Two of these lie side by side, centrelines 28 mm apart, as the floor of a toy car that children build and rebuild by hand; we need 100,000 a year. From the plate's middle, with x forward and y outward, it takes 4.04 mm round pegs, 3 mm long, at y = 7 for x = -42 to 28 in steps of 14, at y = -7 for x = -42, -28, -14 and 63, at y = ±7 for x = 77, and at y = 0 for x = -77 and -56. It belongs to a block system with 4 mm holes at 7 mm pitch and 6 mm thickness, and in other builds its edges must join such holes at right angles; here it carries half of a 30 N hand at the middle of a 168 mm span.

The outermost pegs are 154 mm apart, so the plate has 23 holes by 3, with 5 mm from the last hole to the edge: 164 x 24 x 6 mm. It is moulded in ABS. Both faces are sunk 1.2 mm between the rings and the rim, which leaves a 3.6 mm web and no thick slab to sink.

The load gives 15 x 168/4 = 630 N mm. Through a row of three holes the section modulus is about 61 mm³, so the stress is 10 MPa.

For edge joints, pegs 3 mm long stand at every second hole. The two plates are only 4 mm apart, so the pegs are staggered between opposite long edges and pass each other in the gap. The mould parts through the middle of the pegs, and each is cored at its root. Holes and pegs have 0.3 mm lead-ins, which help a long row of pegs to find its holes.

The part in build123d (millimetres):

```python
"""Plate 3x23, about its middle, with x forward. Both plates lie the same way round, so +y is outward on one and inward on the other;
with +y outward on both, their pegs would collide in the gap."""

from functools import cache
from build123d import *

PITCH = 7
THICK = 6
MARGIN = 5  # last hole to edge
HOLE = 4
GRIP = 0.04
PEG = HOLE + GRIP
PEG_L = 3
PEG_NOTCH = (1.4, 1.4, 1)  # coring at a peg's root: along, across, deep
SHAFT_HOLE = 5
RING_WALL = 1.2  # wall round each hole and along the edge
RECESS = 1.2  # depth of the field between the rings
RING_TIE = 4  # width over which a shaft hole's ring runs into its neighbours and the edge
CORNER = 0.5
LEAD_IN = 0.3
SPINE_HOLES = 23  # from the rearmost peg to the foremost
SIDES = (1, -1)  # the two faces, along z
Z = Vector(0, 0, 1)


def level(z):
    return Plane.XY.offset(z)


def stations(count, first=0, step=1):
    """Places along a row of holes, about its middle."""
    return [(k - (count - 1) / 2) * PITCH for k in range(first, count, step)]


def span(count):
    return (count - 1) * PITCH + 2 * MARGIN


def edge(x, y, angle, z=0):
    """A peg's place on a block's edge, pointing that way."""
    return Location((x, y, z), (0, 0, angle))


@cache
def peg(notched=True):
    """A peg along x, cored at its root from both faces."""
    with BuildPart() as part:
        with BuildSketch(Plane.YZ):
            Circle(PEG / 2)
        extrude(amount=PEG_L)
        chamfer(part.faces().sort_by(Axis.X)[-1].edges(), LEAD_IN)
        if notched:
            along, across, deep = PEG_NOTCH
            with Locations(*[(along / 2, 0, s * PEG / 2) for s in SIDES]):
                Box(along, across, 2 * deep, mode=Mode.SUBTRACT)
    return part.part


@cache
def bore(d, length):
    """A through hole about its middle, with a lead-in at both mouths."""
    r, h = d / 2, length / 2
    with BuildPart() as part:
        with BuildSketch(Plane.XZ):
            Polygon((0, -h), (r + LEAD_IN, -h), (r, LEAD_IN - h), (r, h - LEAD_IN), (r + LEAD_IN, h), (0, h), align=None)
        revolve(axis=Axis.Z)
    return part.part


def block(corners, holes, pegs=(), shaft_holes=(), blind_rings=(), thick=THICK, recess=RECESS):
    """Any block: a slab with a recessed field on both faces, a ring round each hole, and pegs on its edges. A shaft hole lies along its row."""
    with BuildSketch() as outline:
        Polygon(*corners, align=None)
        fillet(outline.vertices(), CORNER)
    with BuildSketch() as field:
        Polygon(*corners, align=None)
        offset(amount=-RING_WALL, kind=Kind.INTERSECTION)
        for places, d in (([*holes, *blind_rings], HOLE), (shaft_holes, SHAFT_HOLE)):
            if places:
                with Locations(*places):
                    Circle(d / 2 + RING_WALL, mode=Mode.SUBTRACT)
        for at in shaft_holes:
            with Locations(at):
                for turn in (0, 90):
                    Rectangle(2 * MARGIN, RING_TIE, rotation=turn, mode=Mode.SUBTRACT)
    with BuildPart() as part:
        extrude(outline.sketch, thick / 2, both=True)
        for s in SIDES:
            extrude(level(s * thick / 2) * field.sketch, recess, dir=-s * Z, mode=Mode.SUBTRACT)
        for places, d in ((holes, HOLE), (shaft_holes, SHAFT_HOLE)):
            if places:
                with Locations(*places):
                    add(bore(d, thick), mode=Mode.SUBTRACT)
        if pegs:
            with Locations(*pegs):
                add(peg())
    return part.part


def rectangle(length, width):
    return [(sx * length / 2, sy * width / 2) for sx, sy in ((-1, -1), (1, -1), (1, 1), (-1, 1))]


columns = SPINE_HOLES
rows = 3
shaft_holes = ()

length, width = span(columns), span(rows)
holes = [(x, y) for x in stations(columns) for y in stations(rows) if (x, y) not in shaft_holes]
pegs = [edge(x, width / 2, 90) for x in stations(columns, 0, 2)] + [edge(x, -width / 2, -90) for x in stations(columns, 1, 2)]
pegs += [edge(length / 2, y, 0) for y in stations(rows, 0, 2)] + [edge(-length / 2, y, 180) for y in stations(rows, 1, 2) or [0]]

result = block(rectangle(length, width), holes, pegs, shaft_holes)
```
